Between the side wall of a vacuum gripper and its suction pad sits a distance piece, one on each side, 600 a year in all. Taking its own middle as datum, the pad's top plate below has M6 threads, 11 mm deep, at ±20 mm. The wall's foot above is 130 mm long and 10 mm thick under its screws, with 9 mm holes for M8 at ±40 mm. The two faces are 35 mm apart. Each piece carries about 350 N downward from the carton and pad, and takes knocks when the pad is set down hard. The pad must come off without disturbing the wall's position. The piece's outer face also takes a label's two M6 × 10 screws, at ±54 mm and 10 mm below the top.

Two joints have to pass through one block without getting in each other's way. The lower screws go down at ±20 mm and the upper ones come in at ±40 mm, so each can be tightened in turn.

- **Form:** a plain 130 × 30 × 35 mm length of 6061-T6 flat bar, sawn, drilled and tapped. Its length matches the wall's foot, and at 600 a year nothing more is worth tooling.
- **Lower joint:** the M6 heads sit in counterbores 9 mm deep, 3 mm below the top, so the foot lies flat. 26 mm of block is left under them, and an M6 × 35 screw reaches 9 mm into the pad's 11 mm threads.
- **Upper joint:** M8 threads 18 mm deep, more than two diameters, because aluminium threads need the length.
- **Outer face:** two M6 threads, 12 mm deep, at ±54 mm.

350 N over two screws at each face is slight; the sizes serve stiffness and knocks.

The part in OpenSCAD (millimetres):

```openscad
// Spacer block. Its outer face looks toward -y.

$fn = 96;

PITCH = [[6, 1], [8, 1.25]];
CLEAR = [[6, 6.6]];
COUNTERBORE = [[6, 11]];
FOOT_X = 65;
BLOCK_W = 30;
BLOCK_H = 35;
BLOCK_SCREW_X = 20;
BLOCK_SCREW_SEAT = 9;
FOOT_SCREW_X = 40;
BLOCK_STUD_X = 54;
eps = 0.01;

// Holes enter the face at z = 0 from above.
module drilled(d, depth) {
    translate([0, 0, -depth])
        cylinder(d = d, h = depth + eps);
}

// A blind thread, with its core hole three pitches deeper.
module tapped(d, depth) {
    drilled(d, depth);
    drilled(tap_drill(d), depth + 3 * lookup(d, PITCH));
}

function tap_drill(d) = round((d - lookup(d, PITCH) + 0.001) * 10) / 10;

module counterbored(d, depth, head_depth) {
    drilled(lookup(d, CLEAR), depth + eps);
    drilled(lookup(d, COUNTERBORE), head_depth);
}

BLOCK_STUD_Z = BLOCK_H - 10;

difference() {
    translate([-FOOT_X, -BLOCK_W / 2, 0])
        cube([2 * FOOT_X, BLOCK_W, BLOCK_H]);

    for (x = [-BLOCK_SCREW_X, BLOCK_SCREW_X])
        translate([x, 0, BLOCK_H])
            counterbored(6, BLOCK_H, BLOCK_SCREW_SEAT);

    for (x = [-FOOT_SCREW_X, FOOT_SCREW_X])
        translate([x, 0, BLOCK_H])
            tapped(8, 18);

    for (x = [-BLOCK_STUD_X, BLOCK_STUD_X])
        translate([x, -BLOCK_W / 2, BLOCK_STUD_Z])
            rotate([90, 0, 0])
                tapped(6, 12);
}
```
